Owners will open this door on the belly of a floor robot to change its battery. Datum: robot centre on the floor, y forward, z up, mm.

The opening in the bottom plate spans x ±69.3 and y 42.7 to 106.8, with 5 mm corners. That plate lies between z 10 and 12.9, and the door should be flush with it. Behind the opening's front and rear edges there is room up to z 16. The chassis offers two pilot holes for 2.9 mm screws at (±60, 100), in a face at z 16.

The battery is 135 x 45, centred on y 68, weighs 0.33 kg, and must rest with its underside at z 14.4. Its top then lies at z 57.9, and two caps on the chassis, 5 mm across at (±39, 68), stop it at z 58.1. When the robot crosses a door sill, up to 37 N may press on the door from below. The floor brings dust and grit. 300,000 a year.

Only two screws are on offer, both near one long edge, so the other edge has to hook in. Two tongues, 14 mm wide, reach 2.2 mm over the edge of the bottom plate with 0.2 mm of play. The owner tilts the door in and then screws it down.

The panel is 2.9 mm of ABS, the same as the plate round it, with a gap of 0.3 mm. Five short ribs and one long one, 1.5 mm high, carry the battery at z 14.4. They also pass a sill's push into the pack, which meets the chassis after 0.2 mm, so the panel hardly has to bend.

Round each screw a cup rises to the chassis at z 16, so tightening does not bow the door. The screw seats at z 13.4, which keeps a 2.4 mm head 1 mm above the underside. A shallow pattern of 18 squares gives the fingers grip.

The part in build123d (millimetres):

```python
"""Battery door."""

from build123d import *

THIN = 1.6
DRAFT = 1
CLEAR = 3.3
BOTTOM_Z = 10
BOTTOM_TOP = 12.9
FLOOR_Z = 16
BATTERY_Y = 68
BATTERY_Z = 14.4
DOOR_X, DOOR_Y0, DOOR_Y1, DOOR_SCREWS, SUNK_Z = 69, 43, 106.5, [(60, 100), (-60, 100)], 13.4


def pair(x, y):
    return [(x, y), (-x, y)]


def outline(*corners, r=0):
    with BuildSketch(mode=Mode.PRIVATE) as s:
        Polygon(*corners, align=None)
        if r:
            fillet(s.vertices(), r)
    return s.sketch


def rect(x0, x1, y0, y1, r=0):
    return outline((x0, y0), (x1, y0), (x1, y1), (x0, y1), r=r)


def rects(w, h, places, r=0):
    with BuildSketch(mode=Mode.PRIVATE) as s:
        with Locations(*places):
            RectangleRounded(w, h, r) if r else Rectangle(w, h)
    return s.sketch


def discs(d, places=((0, 0),)):
    with BuildSketch(mode=Mode.PRIVATE) as s:
        with Locations(*[tuple(p[:2]) for p in places]):
            Circle(d / 2)
    return s.sketch


def pad(sketch, z0, z1, draft=DRAFT, on=Plane.XY, mode=Mode.ADD):
    """Extrudes the sketch from z0 to z1; it narrows on the way by the draft."""
    solids = []
    for face in sketch.faces():
        solid = Solid.extrude(face.moved(Pos(0, 0, z0)), (0, 0, z1 - z0))
        if draft:
            walls = [f for f in solid.faces() if abs(f.normal_at().Z) < 0.5]
            solid = solid.draft(walls, Plane((0, 0, z0), z_dir=(0, 0, z1 - z0)), draft)
        solids.append(solid.moved(on.location))
    add(solids, mode=mode)


def pocket(sketch, z0, z1, draft=DRAFT, on=Plane.XY):
    pad(sketch, z0, z1, draft, on, Mode.SUBTRACT)


def holes(d, places, z0, z1, on=Plane.XY):
    pocket(discs(d, places), z0, z1, 0, on)


def sunk_screws(places):
    """Cups that rise to the chassis, so that the heads lie under the surface."""
    pad(discs(9.6, places), BOTTOM_TOP, FLOOR_Z)
    pocket(discs(6.4, places), BOTTOM_Z, SUNK_Z)
    holes(CLEAR, places, SUNK_Z, FLOOR_Z)


with BuildPart() as door:
    pad(rect(-DOOR_X, DOOR_X, DOOR_Y0, DOOR_Y1, 4.7), BOTTOM_Z, BOTTOM_TOP, 0)
    pad(rects(THIN, 38, [(x, BATTERY_Y) for x in (-56, -28, 0, 28, 56)]) + rects(113.6, THIN, [(0, BATTERY_Y)]), BOTTOM_TOP, BATTERY_Z, 0)
    pad(rects(14, 3, pair(42, DOOR_Y0 + 2)), BOTTOM_TOP, BOTTOM_TOP + 0.2, 0)  # two tongues hook over the bottom plate
    pad(rects(14, 6, pair(42, DOOR_Y0 + 0.5)), BOTTOM_TOP + 0.2, BATTERY_Z, 0)
    pocket(rects(15, 1.5, pair(42, DOOR_Y0)), BOTTOM_Z, BOTTOM_TOP, 0)
    pocket(rects(4.4, 4.4, [Location((x, y), 45) for x in range(-20, 21, 8) for y in (80, 88, 96)]), BOTTOM_Z, BOTTOM_Z + 0.5, 0)  # grip pattern
    sunk_screws(DOOR_SCREWS)

result = door.part
```
